Two of these hold a fan motor in its bracket, one at each end, so 40,000 are needed a year. Each one closes over a rubber ring 44 mm in diameter, of which 16 mm stands out beyond the bracket's arm. The other side of the ring rests in the bracket.

Measured from the ring's axis, the bracket's landing flats are 5 mm away on the side of the bracket's base, with pilot holes for 4 mm tapping screws 32 mm either side. Each end carries 20 N of weight, across the direction in which the screws pull, and the ring must not turn or rattle as the motor hums.

Rubber holds still only if it is squeezed, so the strap is deliberately too low for the ring. Its crown lies 20.8 mm from the axis where the ring's radius is 22 mm, and pulling the feet down onto the flats presses the rubber in by 1.2 mm.

I form it from galvanised steel 1 mm thick and 14 mm wide, which fits the 16 mm of ring that is free. At 40,000 a year it is bent round a mandrel on a multi-slide machine. The arch is 44 mm wide inside, so its sides lie against the ring and take the weight that acts across the screws.

Each foot turns outward and ends 40 mm from the axis. Its hole is 5 mm for a 4 mm screw, so that the feet can find the pilot holes while the rubber still pushes back.

The part in CadQuery (millimetres):

```python
"""Motor strap. Squeezes a rubber ring into its seat."""

import cadquery as cq

T1 = 1
BEND = 1.25  # inside radius, in thicknesses
CLEAR = 5
RING_D = 44
STRAP_W = 14
STRAP_Y = -5
STRAP_Z = 32
STRAP_SQUEEZE = 1.2

r, crown, foot, tight = RING_D / 2, RING_D / 2 - STRAP_SQUEEZE, STRAP_Z + 8, (BEND + 0.5) * T1

# centres of the crown bend and the foot bend, in y and z
crown_y, crown_z = crown + T1 / 2 - (r - 1), T1 / 2 + 1
foot_y, foot_z = STRAP_Y + T1 / 2 + tight, r + T1 / 2 + tight

half = (
    cq.Workplane("YZ")
    .moveTo(crown + T1, 0)
    .lineTo(crown + T1, crown_z)
    .tangentArcPoint((crown_y, r + T1), relative=False)
    .lineTo(foot_y, r + T1)
    .tangentArcPoint((STRAP_Y + T1, foot_z), relative=False)
    .lineTo(STRAP_Y + T1, foot)
    .lineTo(STRAP_Y, foot)
    .lineTo(STRAP_Y, foot_z)
    .tangentArcPoint((foot_y, r), relative=False)
    .lineTo(crown_y, r)
    .tangentArcPoint((crown, crown_z), relative=False)
    .lineTo(crown, 0)
    .close()
    .extrude(STRAP_W / 2, both=True)
)

holes = (
    cq.Workplane("XZ", origin=(0, STRAP_Y, 0))
    .pushPoints([(0, z) for z in (-STRAP_Z, STRAP_Z)])
    .circle(CLEAR / 2)
    .extrude(5, both=True)
)

result = half.union(half.mirror("XY")).cut(holes)
```
